Every control surface on a drone turns on two steel pins, one at each end, and each pin runs in a block fixed to the airframe; ten blocks an aircraft make 500 a year. The pin's axis is the datum. The pin is 4 mm thick and stands 8 mm out of the surface, which has 0.5 mm of play at each end. A 6 mm plywood strip runs parallel to the axis, with its rear face 10 mm ahead, and has a 5.3 × 6.3 mm slot for each block. The elevator's strip ends 2.4 mm outside the middle of each block, so its two slots are open at that side. The surface beside it tapers from 15 mm thick at the axis to 1 mm at its trailing edge, 55 mm aft, and the block should fill the gap in the wing's outline. There is 8.7 mm along the axis for it. The worst load, with a stalled servo, is about 150 N across the pin and, on a swept surface, 120 N along it; swings reach ±25°.

The block is a bearing and a fairing in one. PA12 slides well on steel without grease, and printing makes the tapered shape with no tool.

It is 8 mm thick, so the pin engages for at least 7 mm and the pressure is 150 / (4 × 7) = 5.4 MPa, low for slow swings. Printed holes vary, so the bore is printed at 3.8 mm and drilled to 4.2 mm afterwards. Printed at 4.2 mm, a hole that comes out large would leave the drill nothing to cut; from 3.8 mm, one that is 0.3 mm over still leaves it 0.1 mm. The model shows the finished bore, and `make_hinge_block(PRINT_BORE)` gives the block for the printer.

Its profile follows the surface's taper to the trailing edge and closes the end of the gap. A tenon, 7 × 6 mm in section and 5.65 mm long, enters the strip's slot, sets the block's place and keeps it from turning. Its sides give 26 × 5.5 = 143 mm² of glue in the slot, or 1.0 MPa under the pull across the pin; in the elevator's open slots it is (6 + 2 × 5.9) × 5.5 = 98 mm², or 1.5 MPa. The push along the pin bends the block at its foot: 120 N × 10 mm on the tenon's 6 × 7² / 6 = 49 mm³ is 24 MPa, about half the strength of printed PA12, and the narrow glued shoulders beside it can't be counted on. A 5 mm tenon would fit the strip's 5.3 mm slot, but its 6 × 5² / 6 = 25 mm³ would bear 48 MPa, which leaves no reserve. The 7 mm tenon doesn't go into that slot as it is, so the strip's designer is asked to widen each slot to 7.3 mm, at the same height of 6.3 mm, before any block is made; the joint still needs a test. At the front only the middle 12 mm of the height reaches the strip.

The model, in CadQuery:

```python
"""Hinge block."""

import math
import cadquery as cq

BOND = 0.15
FLAP_R = 7.5
FLAP_CHORD = 55
BLOCK_T = 8
COVE = 10
HINGE_SPAR_T = 6


def flap_face():
    """The flap's section about its hinge, x aft."""
    tip = 0.5
    slope = math.asin((FLAP_R - tip) / FLAP_CHORD)
    x, y = FLAP_R * math.sin(slope), FLAP_R * math.cos(slope)
    end = x + (y - tip) / math.tan(slope)
    tail = [(x, -y), (end, -tip), (end, tip), (x, y)]
    return cq.Workplane("YZ").polyline([*tail, (BOND - COVE, y - 0.6), (BOND - COVE, 0.6 - y)]).close()


TENON, PIN_BORE, PRINT_BORE = (7, 6), 4.2, 3.8  # the bore is printed small, then drilled


def make_hinge_block(bore=PIN_BORE):
    """Closes the end of the flap's notch and bears its pin; the tenon enters the hinge spar. With PRINT_BORE it is the block for the printer."""
    shoulder = cq.Workplane("YZ").center(-COVE, 0).rect(3, 20).extrude(BLOCK_T, both=True)
    tongue = cq.Workplane("YZ").center(1 - COVE, 0).rect(1.7, 12).extrude(BLOCK_T / 2, both=True)
    pin = cq.Workplane("YZ").circle(bore / 2).extrude(BLOCK_T, both=True)
    tenon = (
        cq.Workplane("XY")
        .box(TENON[0], HINGE_SPAR_T, TENON[1])
        .translate((0, -COVE - HINGE_SPAR_T / 2 + 0.5, 0))
    )
    return (
        flap_face()
        .extrude(BLOCK_T / 2, both=True)
        .cut(shoulder)
        .union(tongue)
        .cut(pin)
        .union(tenon)
    )


result = make_hinge_block()
```
